The right leg of the moving bridge stands on a slide, and the slide sticks out in front of it. Please cover that end so that it looks finished and keeps fingers out.

Datum: the leg's flat front face, at the slide's top. The leg is 250 wide there. The slide ends 195 mm ahead and is 234 wide. On the left, seen from the front, it runs past the fixed granite table, whose top lies 14 mm below the slide's and whose edge, chamfered 3 mm, is 124 mm from the middle. On the right it runs past a fixed rail, whose top lies 6 mm below the slide's and whose edge, rounded 5 mm, is 120 mm from the middle.

A cast toe, 20 high at the leg and 16 from 18 mm ahead, reaches 55 mm ahead of the leg. Its flanks stand about 122 mm either side of the middle and have M4 threads 12 and 46 mm ahead, 8 mm up. Further out, your cover carries a sheet apron: its face lies 317 mm ahead at 16 mm up, leans back 2.2°, and has M4 threads 60 mm either side of the middle.

The bridge moves at 500 mm/s; the loads are only hands and knocks. 200 a year, painted.

A hood 250 wide and 320 long, needed 200 times a year, suits thermoforming: one single-sided mould, 2.5 mm ABS, then trimming and paint. An injection mould of that size wouldn't be repaid.

The hood is open below and toward the leg, so it lifts off its mould. The sides lean in 1.2° and the toe's face 2.2°, which is also the apron's angle, so the plate lies flat behind it. In plan the sides narrow by 1° toward the toe. The top falls from 166 mm at the leg to 58 mm at the toe.

The trimmed edges stop 0.5 mm short of leg and slide, so paint doesn't rub. Four 4.5 mm holes in the flanks screw to the cast toe, where the cover is backed by metal. Two more in the toe's face hold the apron.

A hood trimmed level all round doesn't keep fingers out at its sides: ahead of the slide, 14.5 mm stays open between the left flank and the granite and 6.5 mm between the right flank and the rail, and a finger in there meets the slide's end. So both flanks are formed and trimmed lower from 185 mm ahead to the toe: the left one to 14 mm below the slide's top, the right one to 3 mm below it. At the slide's end that leaves 3.6 mm to the granite's chamfer and 3.7 mm to the rail's rounded edge, too little for a fingertip. Where the flanks overlap the slide's last 10 mm, they stand 2 mm off its sides. They turn the toe's corners and leave 214 mm open between them for the apron.

CAD program (CadQuery, mm):

```python
"""Foot cover."""

import math
import cadquery as cq

BOTH = (-1, 1)
COVER_T = 2.5
COVER_DRAFT = 1.2
RIM_GAP = 0.5
LEG_HALF = 125
DRAFT = 1
FOOT_L, FOOT_TOE_H, FOOT_H = 320, 58, 166
TOE_SCREWS = (60, 16)
FLANK_Y, FLANK_FEET = -185, (-14, -3)  # from here to the toe the left and the right flank reach so low, to keep fingers from the slide's end
APRON_GAP, TRIM_R = 107, 3  # half the opening for the apron between the flanks' feet; the trimming cutter's radius
CLEARANCE = {4: 4.5}


def clear(size, point, out, depth):
    """The cutter for a clearance hole from the point, against the direction out."""
    out = cq.Vector(*out).normalized()
    lead = 0.6
    return cq.Solid.makeCylinder(CLEARANCE[size] / 2, depth + 2 * lead, cq.Vector(*point) + out * lead, out * -1)


def slope(degrees):
    return math.tan(math.radians(degrees))


def foot_half(y, z):
    """Half the foot cover's width; it narrows upward and toward its toe."""
    return LEG_HALF + y * slope(DRAFT) - z * slope(COVER_DRAFT)


FOOT_HOLES = [
    clear(4, (s * foot_half(y, 8), y, 8), (s, -slope(DRAFT), slope(COVER_DRAFT)), COVER_T)
    for s in BOTH
    for y in (-46, -12)
]
TOE_LEAN, TOE_ROOT = 2.2, (-FOOT_L - 1, -20)  # the toe's face rises from this (y, z)


def on_toe(z):
    """(y, z) of a point on the toe's face."""
    return (TOE_ROOT[0] + (z - TOE_ROOT[1]) * slope(TOE_LEAN), z)


TOE_HOLES = [clear(4, (s * TOE_SCREWS[0], *on_toe(TOE_SCREWS[1])), (0, -1, slope(TOE_LEAN)), COVER_T) for s in BOTH]


def foot_section(y, z0, z1, inset):
    corners = ((-1, z0), (1, z0), (1, z1), (-1, z1))
    return cq.Wire.makePolygon([cq.Vector(s * (foot_half(y, z) - inset), y, z) for s, z in corners], close=True)


def foot_skin(inset):
    rise = (FOOT_H - FOOT_TOE_H) / FOOT_L
    side = [TOE_ROOT, (20, TOE_ROOT[1]), (20, FOOT_H + 20 * rise), on_toe(FOOT_TOE_H)]
    profile = cq.Workplane("YZ").workplane(offset=-200).polyline(side).close()
    if inset:
        profile = profile.offset2D(-inset)
    flanks = cq.Solid.makeLoft([foot_section(y, -40, 200, inset) for y in (-FOOT_L - 10, 30)], True)
    return (
        profile.extrude(400)
        .edges(cq.selectors.NearestToPointSelector((0, *on_toe(FOOT_TOE_H))))
        .fillet(8 - inset)
        .intersect(cq.Workplane(obj=flanks))
        .edges()
        .filter(lambda e: abs(e.Center().x) > 100 and e.Center().z > 0 and e.Center().y < 0)
        .fillet(6 - inset)
    )


part = foot_skin(0).cut(foot_skin(COVER_T))
part = part.intersect(
    cq.Workplane(origin=(-200, -400, FLANK_FEET[0])).box(400, 400 - RIM_GAP, 300 - FLANK_FEET[0], centered=False)
)

# Trimmed to the slide's top behind the flanks' feet, then between them and under the right one
rear_trim = (
    cq.Workplane(origin=(-200, FLANK_Y, -30))
    .box(400, 1 - FLANK_Y, 30 + RIM_GAP, centered=False)
    .edges("<Y and >Z")
    .fillet(TRIM_R)
)
apron_trim = (
    cq.Workplane("XZ")
    .polyline(
        [
            (-APRON_GAP, -30),
            (200, -30),
            (200, FLANK_FEET[1]),
            (APRON_GAP, FLANK_FEET[1]),
            (APRON_GAP, RIM_GAP),
            (-APRON_GAP, RIM_GAP),
        ]
    )
    .close()
    .extrude(400)
    .edges("|Y and >Z")
    .fillet(TRIM_R)
)
part = part.cut(rear_trim).cut(apron_trim)

for hole in FOOT_HOLES + TOE_HOLES:
    part = part.cut(cq.Workplane(obj=hole))

result = part
```
